Blue light has to glow from the band round a drone's rotor. This part closes the lit 286 degrees of that band. Radii are from the rotor axis, heights from the ground, angles from the outboard direction.

The guard's hoop lies below: radii 34.25 to 36.4, top at 10.6, with an inner wall up to 11.8. The dark part of the band must run on flush: outside radius 37.5, bore 33.2 opening to 34.4 at the top, heights 9.1 to 16.7. From each of its ends a tongue runs on 2.4 along the hoop, radii 34.2 to 35.5, up to 15; the cover must lap it, so its ends stay open. Blade tips pass at radius 31. Eighteen lights stand every 16 degrees, 2.8 wide, radii 34.5 to 36.3, up to 14.2.

A protective cage stands on top between radii 35 and 36. Pegs 1.9 wide enter at 0 and ±80 degrees down to 14.7. Spring clips enter at ±40 and ±120 degrees: prongs with outer faces 2.75 off the clip's middle, whose 0.4 barbs need a ledge at 12.8. Each clip lets go at about 8 N. Make 400,000 a year; the cover is never removed.

Since the cover stays on for good, I cement it to the guard, and translucent ABS bonds well to an ABS hoop. It is an arch open at the bottom, with walls near 1 mm, so the light glows through both faces and the top while the strip of lights stays protected. A two-plate mould forms it without slides.

The top carries a groove, 1.1 mm wide and 0.6 mm deep, in which the cage's feet stand. Slots pierce it at the pegs, and a pair of windows at each clip lets the prongs pass on either side of a light. Beside each window a 1 mm rib ends at height 12.8; the barbs catch under it. Since the cover is open below, the mould forms that ledge in a straight pull.

The inner skirt stops above the guard's inner wall, and the bore flares toward the top, as the dark part of the band does.

The part in CadQuery (millimetres):

```python
"""Light cover. The translucent part of the band: closed on both faces, the lights glow through its walls."""

import math
import cadquery as cq

SIDES = (1, -1)
WALL, THIN, DRAFT = 1.0, 0.95, 0.6
RING_R, RING_BORE, RING_MOUTH, RING_LOW, RING_WAIST, RING_TOP = 37.5, 33.2, 34.4, 9.1, 13.8, 16.7
GROOVE_IN, GROOVE_OUT, GROOVE_Z = 34.95, 36.05, 16.1
LIT_HALF = 143
PLAY = 0.1
LIGHT_Z = 13
LIGHT_D = 2.4
LIGHT_SILL = LIGHT_Z - LIGHT_D / 2  # the guard's inner wall rises to the lights
SPOKES = 9
INBOARD_FOOT = 149
CLIP_W = 5.5
PEG_W = 1.9
PRONG_T = 0.75
BARB = 0.4
CATCH_Z = 12.8


def sin(a):
    return math.sin(math.radians(a))


def tan(a):
    return math.tan(math.radians(a))


def outline(points):
    return cq.Sketch().polygon([*points, points[0]])


def turned(section, half_angle, about=0):
    """A section (radius, height) revolved about Z, to both sides of a direction."""
    body = cq.Workplane("XZ").placeSketch(section).revolve(2 * half_angle, (0, 0, 0), (0, 1, 0))
    return body.rotate((0, 0, 0), (0, 0, 1), about - half_angle)


SPOKE_ANGLES = [(k - SPOKES // 2) * 360 / SPOKES for k in range(SPOKES)]
FOOT_ANGLES = [-INBOARD_FOOT, *SPOKE_ANGLES[1:-1], INBOARD_FOOT]


def band_section():
    lean = (RING_TOP - RING_LOW) * tan(DRAFT)
    face = outline([(RING_BORE, RING_LOW), (RING_R, RING_LOW), (RING_R - lean, RING_TOP), (GROOVE_OUT, RING_TOP), (GROOVE_OUT, GROOVE_Z),
                    (GROOVE_IN, GROOVE_Z), (GROOVE_IN, RING_TOP), (RING_MOUTH, RING_TOP), (RING_BORE + lean, RING_WAIST)])
    face = face.vertices(cq.selectors.NearestToPointSelector((RING_R, RING_TOP, 0))).fillet(0.6).reset()
    return face.vertices(cq.selectors.NearestToPointSelector((RING_BORE, RING_WAIST, 0))).fillet(3).reset()


def channel_section():
    """The hollow of the band, where the lights lie."""
    inner, outer, roof, lean = RING_BORE + WALL, RING_R - WALL, GROOVE_Z - WALL, (GROOVE_Z - RING_LOW) * tan(DRAFT)
    return outline([(inner, RING_LOW - 1), (outer, RING_LOW - 1), (outer - lean, roof), (RING_MOUTH + 0.4, roof), (inner + lean, RING_WAIST - 0.1)])


def unlit_wedge(z0, z1, grow=0):
    """The part of the band that faces the fuselage and has no lights; it narrows from z0 down to z1 by the draft."""
    far, tip = 2 * RING_R, grow / sin(LIT_HALF)
    points = [(0, tip), *((side * far * tan(LIT_HALF), tip - far) for side in SIDES)]
    return cq.Workplane("YX", origin=(0, 0, z0)).polyline(points).close().extrude(z0 - z1, taper=DRAFT)


def foot_sector(inner, outer, low, high, wide, angle):
    section = outline([(inner, low), (outer, low), (outer, high), (inner, high)])
    return turned(section, math.degrees(wide / 2 / GROOVE_OUT), angle)


def peg_slots(angles):
    return [foot_sector(GROOVE_IN - 0.02, GROOVE_OUT + 0.02, GROOVE_Z - WALL - 0.2, RING_TOP + 0.2, PEG_W + 2 * PLAY, angle) for angle in angles]


def beside_clips(near, far, low, high, radii, draft=0):
    """A strip on both sides of each of the cage's clips, from near to far off its middle."""
    inner, outer = radii
    length = RING_R + 2
    ring = cq.Workplane("XY", origin=(0, 0, low)).circle(outer).circle(inner).extrude(high - low)
    strips = (
        cq.Workplane("YX", origin=(0, 0, high))
        .pushPoints([(side * (near + far) / 2, length / 2) for side in SIDES])
        .rect(far - near, length)
        .extrude(high - low, taper=draft)
        .intersect(ring)
    )
    return [strips.rotate((0, 0, 0), (0, 0, 1), angle) for angle in FOOT_ANGLES[1::2]]


def sill_room():
    section = outline([(RING_BORE - 0.3, RING_LOW - 1), (GROOVE_IN, RING_LOW - 1), (GROOVE_IN, LIGHT_SILL), (RING_BORE - 0.3, LIGHT_SILL)])
    return turned(section, LIT_HALF + 0.5)


edge, roof = CLIP_W / 2 + 0.03, GROOVE_Z - WALL
cover = (
    turned(band_section(), LIT_HALF + 1)
    .cut(unlit_wedge(RING_TOP + 1, RING_LOW - 1, 1.5 * PLAY))
    .cut(turned(channel_section(), LIT_HALF))
    .cut(sill_room())
)
for slot in peg_slots(FOOT_ANGLES[2:-1:2]):
    cover = cover.cut(slot)

# ribs that the cage's barbs catch under
for ribs in beside_clips(edge, edge + WALL, CATCH_Z, roof + 0.3, (RING_BORE + THIN, RING_R - WALL / 2), DRAFT):
    cover = cover.union(ribs)
for slots in beside_clips(edge - PRONG_T - BARB - 0.15, edge, roof - 0.2, RING_TOP + 0.2, (GROOVE_IN - 0.02, GROOVE_OUT + 0.02)):
    cover = cover.cut(slots)

result = cover
```
